Carry the swinging arm of a floor robot's left wheel, and keep dirt from the electronics.

- Datum: robot centre at floor level; x left, y aft, z up.
- Keep clear inside: x 108.5 to 147, y −69 to 39.
- Base plate at z 24.5, with 2.9 mm screws at (154, −15), (154, 25) and (118, −76). Cover: rim at z 70, hollow to z 72.5; its tongue fills the inner wall's opening above the sleeve's path.
- Arm pin: 4 × 45 mm, along x at y −54, z 31.
- The arm's motor sleeve, 28.6 mm across at the inner wall, passes inward. Its axis moves from y −52.3, z 49.5 to y −43.5, z 46.4, where the arm must stop.
- Spring end: x 141.4, y 30, z 69, pulling forward with 12 N.
- Microswitch, 12.8 × 6.5 × 5.8 mm, with 2 mm holes 6.5 apart along x, 1.75 aft of its centre: centre x 99.6, y −27.5, underside z 43.5.
- A sensor lead enters at the front, outboard of x 135.
- Drive thrust: 19 N.
- 60,000 a year.

Arm, spring and switch must keep their places relative to one another, so one ABS moulding holds all three. It is a frame open above and below, drawn upward. Its walls taper from 2.4 mm at the plate to about 1.6 mm at the top, which stands 0.2 mm under the cover.

Both side walls hold the pin in 3.94 mm holes, a light press. Pins from each side of the mould form these holes.

The inner wall has a notch that follows the sleeve's path and opens upward, so the arm can be lowered in. The notch's rear end is the stop for the dropped arm. With the wheel up, this leaves a crescent up to 9 mm wide behind the sleeve, which would let dirt through to the electronics. No fixed wall can close it, as the sleeve sweeps through it. So the arm's designer is asked for a 1 mm ABS shield, glued to the sleeve at x 109 to 110 after the wheel is pressed on from inside. With the wheel up, its outline is a 36 mm circle round y −43.5, z 46.4, cut off at the sleeve, at the arm's pivot boss, at y −52 and 32 mm from the wheel's axle; the wheel's hub covers the rest. Until the arm has this shield, the housing doesn't keep dirt from the electronics, so it must not be made before then. The shield runs about 0.7 mm clear of the inner wall. As the wheel drops, up to 9 mm opens in front of the sleeve instead, where the front wall leaves no room for a shield. Dirt can get in there while the wheel hangs; this is accepted, as the wheel is up whenever it bears the robot. 

A 2.8 mm rib from the rear wall has a slot open at the top, so the spring hooks in from above. Another rib carries the switch on two 1.9 mm pegs. Three 2 mm feet take the screws, and a 5 mm high gap at the front passes the lead. This gap is 12 mm wide and would let dirt through too, so a piece of soft foam, 14 × 8 × 3 mm, is glued into it, flush with the wall's inside. A slit from below takes the lead as the housing is set down.

The part in CadQuery (millimetres):

```python
"""Left wheel housing."""

import math
import cadquery as cq

WALL = 2.0
FINE = 0.5  # degrees; on ribs, bosses and deep walls
CLEAR = 3.2
GRIP = 0.06  # of a pressed seat in plastic
SIDES = (1, -1)
FLOOR_TOP = 24.5
LEDGE_Z = 70
SWITCH, SWITCH_PEGS = (12.8, 6.5, 5.8), 6.5  # subminiature microswitch
PLUNGER = 0.6
TYRE_D = 72
AXLE, PIVOT, DROP = (0, TYRE_D / 2), (-54, 31), 29  # the arm swings DROP degrees
WHEEL_STAGES = ((0.5, 12, 48), (0.6, 12, 48), (0.75, 12, 44))  # module, pinion, wheel: 58.7 to 1
ARM_ANGLE = 14.5  # the gear line falls from the motor to the axle
WELL_X, WELL_Y, HOUSING_FRONT = (108.5, 147), (-53, 39), -69
HOUSING_SCREWS = [(154, -15), (154, 25), (118, -76)]
SLEEVE_D = 28.6
SPRING_X, SPRING_Z, SPRING_Y = 141.4, 69, (-52, 30)
WHEEL_MOTOR = (24.4, 30.8, 2, 17, 3, 4)  # size 370: can, length, shaft; the screws' spacing, thread and depth


def block(x0, x1, y0, y1, a, b, draft=FINE):
    """A rectangular block from level a to level b, narrowing toward b."""
    return (
        cq.Workplane("XY", origin=((x0 + x1) / 2, (y0 + y1) / 2, a))
        .rect(x1 - x0, y1 - y0)
        .extrude(b - a, taper=draft)
    )


def lean(height, draft=FINE):
    return height * math.tan(math.radians(draft))


def toward(point, angle, along, across=0):
    sin, cos = math.sin(math.radians(angle)), math.cos(math.radians(angle))
    return point[0] + along * cos - across * sin, point[1] + along * sin + across * cos


def swung(point, centre, angle):
    return toward(centre, angle, point[0] - centre[0], point[1] - centre[1])


def centres(stages):
    return [module * (pinion + wheel) / 2 for module, pinion, wheel in stages]


WHEEL_SHAFTS = [toward(AXLE, -ARM_ANGLE, -sum(centres(WHEEL_STAGES)[k:])) for k in range(4)]  # motor, two clusters, axle
DROPPED = swung(WHEEL_SHAFTS[0], PIVOT, -DROP)  # the motor of a wheel that hangs; it reaches the switch in the last 3 of the wheel's 27 of travel
DROP_SWITCH = (99.6, DROPPED[0] + WHEEL_MOTOR[0] / 2 + PLUNGER + SWITCH[1] / 2, DROPPED[1] - SWITCH[2] / 2)


def housing_plan(grow):
    x0, x1 = WELL_X[0] - grow, WELL_X[1] + grow
    y0, y1 = HOUSING_FRONT - grow, WELL_Y[1] + grow
    return (
        cq.Sketch()
        .push([((x0 + x1) / 2, (y0 + y1) / 2)])
        .rect(x1 - x0, y1 - y0)
        .reset()
        .vertices()
        .fillet(3 + grow)
    )


def sleeve_notch(top, x0, x1):
    """The way of the motor's sleeve through the housing's inner wall; its rear end stops the arm as the wheel drops."""
    up, down = (*WHEEL_SHAFTS[0], SLEEVE_D / 2 + 0.5), (*DROPPED, SLEEVE_D / 2)
    front, rear = up[0] - up[2], down[0] + down[2]
    # direction from both centres to the ends of the tangent below them
    way = math.atan2(down[1] - up[1], down[0] - up[0]) - math.acos((up[2] - down[2]) / math.dist(up[:2], down[:2]))

    def on(c, angle):
        return c[0] + c[2] * math.cos(angle), c[1] + c[2] * math.sin(angle)

    return (
        cq.Workplane("YZ", origin=(x0, 0, 0))
        .moveTo(front - lean(top - up[1]), top)
        .lineTo(front, up[1])
        .threePointArc(on(up, (way - math.pi) / 2), on(up, way))
        .lineTo(*on(down, way))
        .threePointArc(on(down, way / 2), (rear, down[1]))
        .lineTo(rear + lean(top - down[1]), top)
        .close()
        .extrude(x1 - x0)
    )


top = LEDGE_Z - 0.2
housing = (
    cq.Workplane("XY", origin=(0, 0, FLOOR_TOP))
    .placeSketch(housing_plan(2.4))
    .extrude(top - FLOOR_TOP, taper=FINE)
)
for x, y in HOUSING_SCREWS:
    x1, y1 = min(x, WELL_X[1] + 1), max(y, HOUSING_FRONT - 1)
    lug = (
        cq.Workplane("XY", origin=((x + x1) / 2, (y + y1) / 2, FLOOR_TOP))
        .slot2D(math.dist((x, y), (x1, y1)) + 8, 8, 0 if y == y1 else 90)
        .extrude(WALL)
    )
    housing = housing.union(lug)
housing = housing.cut(
    cq.Workplane("XY", origin=(0, 0, FLOOR_TOP))
    .pushPoints(HOUSING_SCREWS)
    .circle(CLEAR / 2)
    .extrude(top - FLOOR_TOP)
)
housing = housing.cut(
    cq.Workplane("XY", origin=(0, 0, top))
    .placeSketch(housing_plan(lean(top - FLOOR_TOP)))
    .extrude(FLOOR_TOP - top, taper=FINE)
)

# the arm's sleeve needs a shield to cover it behind the sleeve
pivot_boss = cq.Workplane("YZ", origin=(WELL_X[0] - 4, *PIVOT)).circle(8 / 2).extrude(6)
housing = housing.cut(sleeve_notch(top, WELL_X[0] - 3, WELL_X[0] + 0.5).cut(pivot_boss))
housing = housing.cut(
    cq.Workplane("YZ", origin=(WELL_X[0] - 3, *PIVOT))
    .circle((4 - GRIP) / 2)
    .extrude(WELL_X[1] - WELL_X[0] + 6)
)
# a cone at the mouth of the hole that the pin has to find
housing = housing.cut(
    cq.Workplane("YZ", origin=(WELL_X[1] + 2.4, *PIVOT))
    .circle((4 + 0.8) / 2)
    .extrude(-0.8, taper=30)
)
# for the cliff sensor's lead; foam fills it round the lead
housing = housing.cut(
    block(135, WELL_X[1] + 0.5, HOUSING_FRONT - 4, HOUSING_FRONT + 2, FLOOR_TOP, FLOOR_TOP + 5, 3)
)

# hook for the spring
for rear, high in ((WELL_Y[1] + 1.5, top), (WELL_Y[1] - 1, SPRING_Z + 3)):
    housing = housing.union(
        block(SPRING_X - 1.4, SPRING_X + 1.4, SPRING_Y[1] - lean(SPRING_Z - FLOOR_TOP), rear, FLOOR_TOP, high)
    )
housing = housing.cut(
    cq.Workplane("YZ", origin=(SPRING_X - 2, SPRING_Y[1] + 3, SPRING_Z + 3))
    .slot2D(6 + 2, 2, 90)
    .extrude(4)
)

# rib and pegs for the wheel-drop switch
x, y, z = DROP_SWITCH
housing = housing.union(block(x - 5.4, WELL_X[0] - 1, y + 0.2, y + 3.3, FLOOR_TOP, z))
housing = housing.union(
    cq.Workplane("XY", origin=(0, 0, z))
    .pushPoints([(x + s * SWITCH_PEGS / 2, y + 1.75) for s in SIDES])
    .circle(1.9 / 2)
    .extrude(3)
)

result = housing
```
